Two cables enter a servo motor, each under a rigid hood screwed to a flat face. Dust must not follow the cable or creep under the hood. 40,000 seals a year; the face reaches 85 °C, and oil mist is possible.

Datum: the flat face, with x toward the cable's exit and x = 0 midway between the hood's screws.
- Hood: a room 11 x 9 mm centred at x = 0.9 and 9.7 mm high, with 0.6° of draft. At its foot a step 1.6 mm high widens it by 1 mm at the back and sides.
- Cable: 6.8 mm thick, axis 5 mm above the face, leaving toward +x. A ferrule crimped on it starts at x = 6.5.
- Inside the hood the wires turn down into the motor, through an opening up to 6.6 mm wide.
- At one outlet, a bush with a 7.6 mm rim lies loose on the face at x = 0 and must be kept down.

Two leaks have to be closed, along the cable and under the hood, and one NBR moulding does both. NBR stands oil and 85 °C.

The outside fills the hood's room. At its foot a rim 0.8 mm wide and 2 mm thick sits in the 1.6 mm step, so it stands 0.4 mm proud. The hood's screws squeeze it by 20% against the motor.

The cable's bore is 6.3 mm, 0.5 mm under the jacket. The inner hollow is set back from the exit, which leaves 2.9 mm of rubber to grip the cable there, against 1.1 mm at the back.

That hollow is 7 x 6.6 mm and open below, so the wires can turn down into the motor. It is also smaller than the bush's 7.6 mm rim, so the rubber round it holds the bush down. A slide in the mould forms the cable's bore.

The model, in CadQuery:

```python
"""Grommet. It fills the hood behind the ferrule, seals on the cable and stands proud of the base, so that the screws press its rim on the motor."""

import cadquery as cq

PLASTIC_DRAFT = 0.6
CABLE_D, CABLE_H = 6.8, 5
HOOD_ROOM = (11, 9)
HOOD_ROOM_AT = 0.9
HOOD_ROOM_H = 9.7
GROMMET_ROOM, GROMMET_WALL = (7, 6.6), 1.1
RIM_W = 0.8
RIM_T = 2
REBATE_H = 1.6
GROMMET_SQUEEZE = RIM_T - REBATE_H
CABLE_GRIP = 0.5  # the bore is so much narrower than the cable


def hood_room():
    return cq.Sketch().push([(HOOD_ROOM_AT, 0)]).rect(*HOOD_ROOM).reset().vertices().fillet(1).reset()


def hood_rim(width):
    """The hood's room, widened at its back and sides."""
    return (
        cq.Sketch()
        .push([(HOOD_ROOM_AT - width / 2, 0)])
        .rect(HOOD_ROOM[0] + width, HOOD_ROOM[1] + 2 * width)
        .reset()
        .vertices()
        .fillet(1.5)
        .reset()
    )


grommet = cq.Workplane("XY").placeSketch(hood_room()).extrude(HOOD_ROOM_H, taper=PLASTIC_DRAFT)
rim = cq.Workplane("XY", origin=(0, 0, REBATE_H)).placeSketch(hood_rim(RIM_W)).extrude(-RIM_T)
room = (
    cq.Workplane("XY", origin=(0, 0, -GROMMET_SQUEEZE))
    .placeSketch(cq.Sketch().rect(*GROMMET_ROOM).vertices().fillet(1).reset())
    .extrude(GROMMET_SQUEEZE + HOOD_ROOM_H - GROMMET_WALL, taper=PLASTIC_DRAFT)
)
bore = (
    cq.Workplane("YZ", origin=(GROMMET_ROOM[0] / 2 - 1, 0, CABLE_H))
    .circle((CABLE_D - CABLE_GRIP) / 2)
    .extrude(HOOD_ROOM[0])
)

result = grommet.union(rim).cut(room).cut(bore)
```
